The battery pack of a robot vacuum rattles unless something fills the space above it. We need a small pad for each side.

The pack weighs 230 g and stands on the bay's door. Its top is a row of round cells, 14.5 in diameter, whose crests lie 1.4 mm under the bay's roof. The outermost crest runs fore and aft, 36 mm from the bay's centre line. The roof has a window in its middle, so on each side only a flat strip is left, from 29 to 43 mm off the centre line and 51 mm long. The pad must stay off the window, where the pack's lead folds away.

The pack is changed now and then, and the pad stays behind. Warmth up to 55 °C. We need 100,000 a year, two per robot.

A pad that takes up a 1.4 mm gap without loading the door has to be soft. Polyurethane foam 2 mm thick is squeezed by 0.6 mm, or 30%, over the cell's crest. At that squeeze it presses with about 4 kPa. The cell is round, so it touches only a strip about 6 mm wide, and each pad pushes with roughly half a newton. That stops the rattle; the door carries the pack's weight.

The outline is 12 x 30 mm. Centred 36.5 mm from the middle, it lies between 30.5 and 42.5, inside the flat strip. A plain rectangle is die-cut from sheet with little waste. It is glued to the roof, so it stays in place when the pack comes out.

The model, in OpenSCAD:

```openscad
// Battery pad, unsqueezed, drawn about its own middle and not the bay's centre line. z = 0 is the pack's side; the face at z = 2 is glued to the roof.

$fn = 96;

width = 12;
length = 30;
thickness = 2;

module battery_pad() {
    translate([-width / 2, -length / 2, 0])
        cube([width, length, thickness]);
}

battery_pad();
```
